This link ties the tail of a robot's forearm to a pair of levers below, so that they turn together.

Datum: the lower pivot; sizes across count from the arm's middle plane.
- Pivots: two 15 mm steel pins, parallel and 400 mm apart, fixed in this part. Each has a head 19 across and 2 thick, and an M8 thread in its other end.
- Between the pin's supports, at both pivots: bearings and spacers, 64 mm wide in all.
- Below: two levers, 62 mm over their outer faces, rounded to 26 mm about the pivot. Between them two couplers, 38 mm over all, rounded to 19.
- Above: the forearm's tail, 62 mm wide, rounded to 36 mm about the pivot.
- Levers and tail reach forward from the pivots, and swing 60° one way and 50° the other from square.
- Load: up to 3.2 kN, push or pull.
- Nothing may stand out beyond 45 mm from the middle plane: the upper arm's plates pass on both sides, at 46 mm.
- 40 a year.

Two separate bars would carry the load but could sway sideways against each other. I join them by a web at the rear, which makes a channel that is open to the front, where levers and tail come in. It is milled from a block of 6061.

The inside is 64 mm wide, for the stack on the pins. Each side wall is 11 mm thick and 42 mm deep. Beside a pin the two walls leave 2 x 11 x (42 - 15) = 594 mm², so 3.2 kN gives about 5 MPa.

The web is 8 mm thick. It would meet the rounded ends as they turn, so it is cut away for 48 mm from the lower pivot and 80 from the upper one. A narrower round-ended slot runs on from each opening.

Each pin slides in through one wall, where its head lies sunk, and into a blind reamed eye in the other. A countersunk M8 screw from outside draws it tight. The pin holds 5.5 mm deep there: 1,600 / (15 x 5.5) = 19 MPa.

The model, in FreeCAD:

```python
"""Rear link, in side view: x to the rear, y up, z across. A channel that opens to the front (-x); the lower pivot, on the middle plane, is the origin."""

import FreeCAD as App
import Part
from FreeCAD import Vector

CLEAR = {2.5: 2.9, 3: 3.4, 4: 4.5, 5: 5.5, 6: 6.6, 8: 9, 10: 11, 16: 17.5}  # ISO 273, medium
SUNK_HEAD = 2.24  # ISO 10642: head over thread diameter
LEAD_IN = 0.5
UPPER_ARM = 400
FORK_Y = (32, 43)
PIN_D = 15
PIN_HEAD_D = 19
PIN_HEAD_T = 2
PIN_SHORT = 5.5
PIN_BOLT = 8
LINK_R, LINK_WEB, LINK_SEAM = 21, 8, 193


def round_ended(a, b, radius, normal):
    """The outline that runs round two circles of one radius, with centres a and b."""
    along = (b - a).normalize() * radius
    side = normal.cross(along)
    edges = [
        Part.Arc(a + side, a - along, a - side).toShape(),
        Part.LineSegment(a - side, b - side).toShape(),
        Part.Arc(b - side, b + along, b + side).toShape(),
        Part.LineSegment(b + side, a + side).toShape(),
    ]
    return Part.Face(Part.Wire(edges))


def pin_eye(link, y, sunk):
    """The blind reamed eye of a pivot pin; its floor is countersunk from outside for the screw that draws the pin in."""
    mouth = Vector(0, y, sunk - outer)
    depth = 2 * outer - sunk
    clear, head = CLEAR[PIN_BOLT] / 2, SUNK_HEAD * PIN_BOLT / 2
    link = link.cut(Part.makeCylinder(clear, depth, mouth))
    link = link.cut(Part.makeCone(clear, head, head - clear, Vector(0, y, outer - (head - clear))))
    # An H7 bore with a lead-in
    link = link.cut(Part.makeCylinder(PIN_D / 2, depth - PIN_SHORT + LEAD_IN, mouth))
    return link.cut(Part.makeCone(PIN_D / 2 + LEAD_IN, PIN_D / 2, LEAD_IN, mouth))


inner, outer = FORK_Y
link = round_ended(Vector(0, 0, -outer), Vector(0, UPPER_ARM, -outer), LINK_R, Vector(0, 0, 1)).extrude(Vector(0, 0, 2 * outer))

front = -LINK_R - 1
through = 2 * (LINK_R + 1)
link = link.cut(Part.makeBox(LINK_R - LINK_WEB - front, UPPER_ARM + 60, 2 * inner, Vector(front, -30, -inner)))

for end, way, square, round_end in ((0, 1, 48, 75), (UPPER_ARM, -1, 80, 135)):
    low = min(end - way * 40, end + way * square)
    window = Part.makeBox(through, 40 + square, 2 * inner, Vector(front, low, -inner))
    window = window.makeFillet(7, [e for e in window.Edges if e.BoundBox.XLength > 1])
    link = link.cut(window)
    slot = round_ended(Vector(front, end, 0), Vector(front, end + way * (round_end - 23), 0), 23, Vector(1, 0, 0))
    link = link.cut(slot.extrude(Vector(through, 0, 0)))

for z in (outer - 1, -outer):
    link = link.cut(Part.makeBox(through, 5, 1, Vector(front, LINK_SEAM - 2.5, z)))

sunk = PIN_HEAD_T + 0.5
for y in (0, UPPER_ARM):
    link = link.cut(Part.makeCylinder((PIN_HEAD_D + 1) / 2, sunk, Vector(0, y, -outer)))
    link = pin_eye(link, y, sunk)

result = link.removeSplitter()
Part.show(result)
```
